- Fixed contact face for two neighbouring main fingers of a 1600 A, 220 V DC circuit breaker.
- It sits on the flat front of a copper conductor. Datum: the midpoint between the two fingers, on the copper.
- Each finger carries a tip 14 wide and 12 high, centred 13.5 to the left or right at datum height. The tips must meet the fixed face 3 in front of the copper.
- Each finger presses with about 28 N: 116 N on a 20 mm heel arm, against 84 mm to the tip.
- Two such contact faces share a pole's current, so at most 800 A passes here.
- Separate arcing tips part later and take the arc. One of them begins 16 above the datum.
- The copper ends 12 below the datum and 24 to the outer side.
- 3000 a year.

Both fingers land on a single block. This saves a second part and a second brazed joint, and their two faces are level by nature.

- **Material:** silver-nickel. It keeps a low contact resistance under only 28 N a finger and resists welding. It need not stand the main arc, which burns on other tips.
- **Process:** pressed from powder through its thickness and sintered. A plain block needs no machining and is then silver brazed to the copper.
- **Width 42:** the two moving tips span 2 x 13.5 + 14 = 41, so 0.5 is left at each end for side play.
- **Height 12:** equal to the moving tips. It leaves 10 to the arcing tip above and 6 of copper below.
- **Thickness 3:** it sets the contact plane.
- **Joint:** 800 A over 42 x 12 mm is 1.6 A/mm².
- The four corners have a 0.5 radius.

The model, in FreeCAD:

```python
"""Fixed main tip. The origin is the middle of the contact face; the brief's datum, on the copper, is at y = 3."""

import FreeCAD as App
import Part
from FreeCAD import Vector

MAIN_W = 14
MAIN_OFFSET = 13.5
TIP_H = 12
MAIN_TIP_T = 3

width = 2 * MAIN_OFFSET + MAIN_W + 1
t = MAIN_TIP_T

tip = Part.makeBox(width, t, TIP_H, Vector(-width / 2, 0, -TIP_H / 2))
corners = [e for e in tip.Edges if abs(e.Length - t) < 1e-6]
tip = tip.makeFillet(0.5, corners)

result = tip
Part.show(result)
```
